Wires that rise through a robot's hollow base reducer must not touch its input shaft, which spins at up to 2,920 rpm. Design the sleeve between them.

Measure from the reducer's fixed face, z = 0, upward. The shaft's bore is 29 from z = -20 to 43, and a gear below it narrows to 28 down to z = -23.5. The output face lies at z = 44. The link bolted onto it has a recess 46 across and 2 deep, where the sleeve can be held, so it turns with that link by ±170°. At the bottom a fixed plate reaches from z = -28 to -34 and holds a lip seal for a 27 mm shaft, at z = -28 to -32, which keeps gear grease off the wires. The harness is a loose bundle about 12 across, and twists. We make 2,000 a year.

The sleeve has to be smooth for moving wires and for a seal's lip, and it carries no load. Acetal suits both, and 2,000 a year justify a simple mould.

The tube is 27 mm across at its lower tip, where the seal runs, and ends at z = -33.5. Half a degree of draft widens it to 28.4 at the flange, which still leaves 0.3 mm to the spinning bore all round. The wall is 2 mm, so the bore is at least 23 and the 12 mm bundle lies loose.

A flange, 45.8 across and 2 thick, fills the recess and is clamped between link and reducer without screws. One side of it is cut to a flat 21.5 from the axis. The mould is gated there, so the scar can't touch the seat. Both mouths of the bore are rounded to 1.2 mm for the wires, and a 0.5 mm chamfer leads the tip into the seal.

The part in CadQuery (millimetres):

```python
"""J1 guide tube. It turns with the turret and keeps the wires off the hollow shaft; moulded with half a degree of draft."""

from math import radians, tan
import cadquery as cq

LEAD_IN = 0.5
TUBE_D, TUBE_WALL, TUBE_TIP, TUBE_SEAT, TUBE_FLAT = 27, 2, -33.5, 46, 21.5  # the J1 guide tube; a flat on its flange keeps the gate's scar off the seat

root = 44
taper = 2 * tan(radians(0.5)) * (root - TUBE_TIP + TUBE_WALL)
bore_d = TUBE_D - 2 * TUBE_WALL
flange_d = TUBE_SEAT - 0.2

tube = (
    cq.Workplane("XZ")
    .polyline([
        (bore_d / 2, TUBE_TIP),
        (TUBE_D / 2, TUBE_TIP),
        ((TUBE_D + taper) / 2, root),
        (flange_d / 2, root),
        (flange_d / 2, root + TUBE_WALL),
        ((bore_d + taper) / 2, root + TUBE_WALL),
    ])
    .close()
    .revolve(360, (0, 0), (0, 1))
)

# both mouths of the bore, the root of the flange, the lead-in at the tip
tube = tube.edges("%CIRCLE").filter(lambda e: e.radius() < TUBE_D / 2 - 0.5).fillet(1.2)
tube = tube.faces("|Z").faces("<Z[1]").edges(cq.selectors.RadiusNthSelector(0)).fillet(TUBE_WALL / 2)
tube = tube.faces("<Z").edges(cq.selectors.RadiusNthSelector(-1)).chamfer(LEAD_IN)

flat = (
    cq.Workplane("XY")
    .box(2 * TUBE_SEAT, TUBE_SEAT - TUBE_FLAT, TUBE_WALL, centered=False)
    .translate((-TUBE_SEAT, -TUBE_SEAT, root))
)

result = tube.cut(flat)
```
